In an oil-filled transformer the high-voltage winding is shorter than its neighbour. A spacer at each end must bring it up to the common height and pass on the clamping pressure.

- Winding: inner radius 125.5, outer radius 154.5. The gap to fill at each end is 15.
- The winding has an oil duct from radius 139.5 to 143.5, through 142° on the left and the same on the right. Oil must flow on through the spacer.
- At the top, a sleeved lead about 6 thick rises from the innermost layer at radius 128.5. Counted from the right towards the rear, it leaves at 42° on some coils and at 138° on others.
- Pressure: about 1.6 MPa, for decades, in oil at up to 100 °C.
- It lies against 10 kV turns.
- Six per transformer, 3,600 a year.

The spacer must insulate, soak up oil and hold its thickness under steady pressure. Laminated pressboard does all three, and I mill the ring from 15 mm board.

The ring matches the winding's radii, so every layer is supported. Two arc slots, 4 wide, continue the oil ducts. They stop short of each other at front and back, and the solid board there keeps the ring in one piece.

The lead leaves on either of two sides, so I cut both notches into every ring. One piece then serves every coil, at the top and at the bottom. Each notch is 10 wide and runs from the bore out to radius 133.5, which clears the 6 mm lead and leaves 6 of board before the oil slot.

The model, in FreeCAD:

```python
"""HV collar. Fills the HV winding up to the coil's height; its slots carry the winding's ducts on, and one of its notches passes the line lead."""

import math

import FreeCAD as App
import Part
from FreeCAD import Vector

DUCT = 4
BARRIER_DUCT = 5
DUCT_SWEEP = 142
STICK_STEP = 12
WRAP_T = 0.5
BARRIER_T = 2
LV_OUT = 113
BARRIER_IN = LV_OUT + WRAP_T + BARRIER_DUCT
HV_IN, HV_DUCT, HV_OUT = BARRIER_IN + BARRIER_T + BARRIER_DUCT, 139.5, 154.5  # 10 of oil and 2.5 of board from the LV winding: 3.1 kV a mm at the test of 35 kV
COLLAR_T = 15
LINE_EXIT_R, LINE_EXIT_ANGLE, LINE_NOTCH_W = HV_IN + 3, 3.5 * STICK_STEP, 10  # where the line lead rises from the innermost layer


def at(angle, r, t=0):
    """The point r out along the ray at angle, and t to the left of it."""
    a = math.radians(angle)
    return Vector(r * math.cos(a) - t * math.sin(a), r * math.sin(a) + t * math.cos(a), 0)


def arc(a, b, c):
    return Part.Arc(a, b, c).toShape()


def prism(edges):
    return Part.Face(Part.Wire(edges)).extrude(Vector(0, 0, COLLAR_T))


middle = HV_DUCT + DUCT / 2
duct_out = HV_DUCT + DUCT
ducts = []
for side in (0, 180):
    start, end = side - DUCT_SWEEP / 2, side + DUCT_SWEEP / 2
    ducts.append(prism([
        arc(at(start, duct_out), at(side, duct_out), at(end, duct_out)),
        arc(at(end, duct_out), at(end, middle, DUCT / 2), at(end, HV_DUCT)),
        arc(at(end, HV_DUCT), at(side, HV_DUCT), at(start, HV_DUCT)),
        arc(at(start, HV_DUCT), at(start, middle, -DUCT / 2), at(start, duct_out)),
    ]))

# the bore, with a round-ended notch at each line exit
half = LINE_NOTCH_W / 2
mouth = math.sqrt(HV_IN**2 - half**2)  # where a notch's sides meet the bore
right, left = LINE_EXIT_ANGLE, 180 - LINE_EXIT_ANGLE
edges = []
for angle, following, between in ((right, left, 90), (left, right, 270)):
    edges += [
        Part.LineSegment(at(angle, mouth, -half), at(angle, LINE_EXIT_R, -half)).toShape(),
        arc(at(angle, LINE_EXIT_R, -half), at(angle, LINE_EXIT_R + half), at(angle, LINE_EXIT_R, half)),
        Part.LineSegment(at(angle, LINE_EXIT_R, half), at(angle, mouth, half)).toShape(),
        arc(at(angle, mouth, half), at(between, HV_IN), at(following, mouth, -half)),
    ]
bore = prism(edges)

result = Part.makeCylinder(HV_OUT, COLLAR_T).cut([bore] + ducts)
Part.show(result)
```
